We need the pressing screw of a fruit press driven by a grinder's feed worm. Measure forward from its rear face, which bears on the worm's shoulder.

It is built round a steel shaft: 14 mm diameter to 23 mm, coned to 8 mm at 26, 8 mm to 79.5, coned to 5.8 mm at 82, then a journal running on into a bush. The housing's bore has a radius of 19.6 mm at 20 mm and narrows at 5° toward the nose. A strainer continues that bore underneath. The bush's collar stands at 85 mm and must stop the screw if it creeps forward. Fruit enters at about 10 mm.

The shaft turns clockwise seen from the rear, at 200 rpm with 6 N m. Fruit pressure reaches 3 bar, with up to 380 N of thrust to the rear. Expect fruit acid and hand washing. Yearly need: 100,000.

Clockwise drive and forward feed call for a left-hand flight. It makes 6.8 turns at 11 mm lead. The crest follows the bore 0.4 mm inside it, and the core tapers more gently, from 10.3 to 7.4 mm radius. The ring between them shrinks from 955 mm² at the inlet to 411 mm² at the tip, which builds the pressure.

The auger is aluminium EN AC-44300, die cast round the shaft and polished. The shaft fills the thick middle of the casting. Were it smooth and round, only the casting's shrinkage would pass on the 6 N m and nothing would lock the two. So the shaft's designer is asked for a straight knurl from 12 to 22 mm: 44 grooves at 1 mm pitch, 0.4 mm deep, with 14 mm left over the crests. The casting is drawn with the ribs that fill them. They take the 6 N m at about 5 MPa on their flanks, and the grooves' closed ends keep the casting from sliding along the shaft. Flanks slope 15° so that a die with four slides releases; one in two halves would lock on the flight. The crest is turned afterwards to run true to the journal. At its root the flight is 6.5 mm wide: 3 bar on its 10 mm height bends it at about 2 MPa.

The casting ends at 84 mm, so it can float 1 mm before the collar stops it. A380, the usual die-casting alloy, must not take the place of EN AC-44300: its copper is too high for food contact.

The part in CadQuery (millimetres):

```python
"""Auger, along z with its nose toward -z. Stations (x) are heights on z: 0 lies 10 mm forward of the rear face."""

import cadquery as cq
from math import atan, cos, degrees, radians, tan

LEAD = 11  # left hand
FLIGHT_R, TAPER = 20.1, tan(radians(5))  # the crest at x = 0, and its slope
CORE_R, CORE_TAPER = 10, tan(radians(2))
FLIGHT_BASE, FLANK, ROOT_BLEND = 6.5, 15, 0.8
FLIGHT_END_X, FLIGHT_END_ANGLE = 3, 60  # the flight's rear end; the angle counts from -X toward +Y
FLIGHT_ARC, TIP_X = 7 * 360 - 60, -74
HUB_X, HUB_EDGE = 10, 1.5  # the rear face, on the worm's shoulder, and the radius of its edge
SOCKET_D, SOCKET_L, SOCKET_FLOOR = 14, 20, 3
SHAFT_D, JOURNAL_D, JOURNAL_L, POINT_D, POINT_L, CENTRE_D = 8, 5.8, 10, 3.4, 1.5, 2
KNURL_X0, KNURL_X1, KNURL_DEPTH, KNURL_TEETH = -12, -2, 0.4, 44  # straight knurl round the socket, 1 mm pitch


def crest(x):
    return FLIGHT_R + TAPER * x


def core(x):
    return CORE_R + CORE_TAPER * x


def auger_flight():
    """Swept along the core, higher than the crest."""
    length, lean, rise = LEAD * FLIGHT_ARC / 360, tan(radians(FLANK)), crest(HUB_X) - core(HUB_X) + 0.3
    start = FLIGHT_END_X - length
    cone_angle = atan(CORE_TAPER)
    # the helix height is measured along the slant of the cone
    path = cq.Wire.makeHelix(
        LEAD, length / cos(cone_angle), core(start), cq.Vector(0, 0, start), angle=degrees(cone_angle), lefthand=True
    )
    flank = [(-1, FLIGHT_BASE / 2 + 1), (-0.15, FLIGHT_BASE / 2 + 1), (-0.15, FLIGHT_BASE / 2), (rise, FLIGHT_BASE / 2 - rise * lean)]
    outline = [(r, -z) for r, z in flank] + flank[::-1]
    roots = cq.selectors.BoxSelector((-0.2, -FLIGHT_BASE / 2 - 0.1, -1), (0, FLIGHT_BASE / 2 + 0.1, 1))
    profile = cq.Sketch().polygon(outline + outline[:1]).vertices(roots).fillet(ROOT_BLEND)
    return cq.Workplane("XZ", origin=(core(start), 0, start)).placeSketch(profile).sweep(path, isFrenet=True)


def auger_outside():
    """Core and flight, cut to the crest."""
    body = (
        cq.Workplane("XZ")
        .polyline([(0, TIP_X - 1), (core(TIP_X - 1), TIP_X - 1), (core(HUB_X), HUB_X), (0, HUB_X)])
        .close()
        .revolve(360, (0, 0, 0), (0, 1, 0))
        .faces(">Z")
        .edges()
        .fillet(HUB_EDGE)
    )
    flight = auger_flight().rotate((0, 0, 0), (0, 0, 1), 180 - FLIGHT_END_ANGLE + FLIGHT_ARC)
    envelope = (
        cq.Workplane("XZ")
        .polyline([(0, TIP_X), (crest(TIP_X), TIP_X), (crest(HUB_X + 1), HUB_X + 1), (0, HUB_X + 1)])
        .close()
        .revolve(360, (0, 0, 0), (0, 1, 0))
    )
    return body.union(flight).intersect(envelope)


def shaft_profile():
    """From the centre hole in the pointed journal, along the outside, to the rim of the socket."""
    tip, floor, journal = TIP_X - JOURNAL_L, HUB_X - SOCKET_L - SOCKET_FLOOR, JOURNAL_D / 2
    return [(0, tip + CENTRE_D / 2 / tan(radians(30))), (CENTRE_D / 2, tip), (POINT_D / 2, tip), (journal, tip + POINT_L), (journal, TIP_X + 2),
            (SHAFT_D / 2, TIP_X + 4.5), (SHAFT_D / 2, floor - SOCKET_FLOOR), (SOCKET_D / 2, floor), (SOCKET_D / 2, HUB_X)]


shaft = (
    cq.Workplane("XZ")
    .polyline(shaft_profile() + [(0, HUB_X)])
    .close()
    .revolve(360, (0, 0, 0), (0, 1, 0))
)

# The knurl's grooves, which the casting fills
knurl = (
    cq.Workplane("XY", origin=(0, 0, KNURL_X0))
    .polarArray(SOCKET_D / 2, 0, 360, KNURL_TEETH)
    .polygon(4, 2 * KNURL_DEPTH)
    .extrude(KNURL_X1 - KNURL_X0)
)

result = auger_outside().cut(shaft.cut(knurl))
```
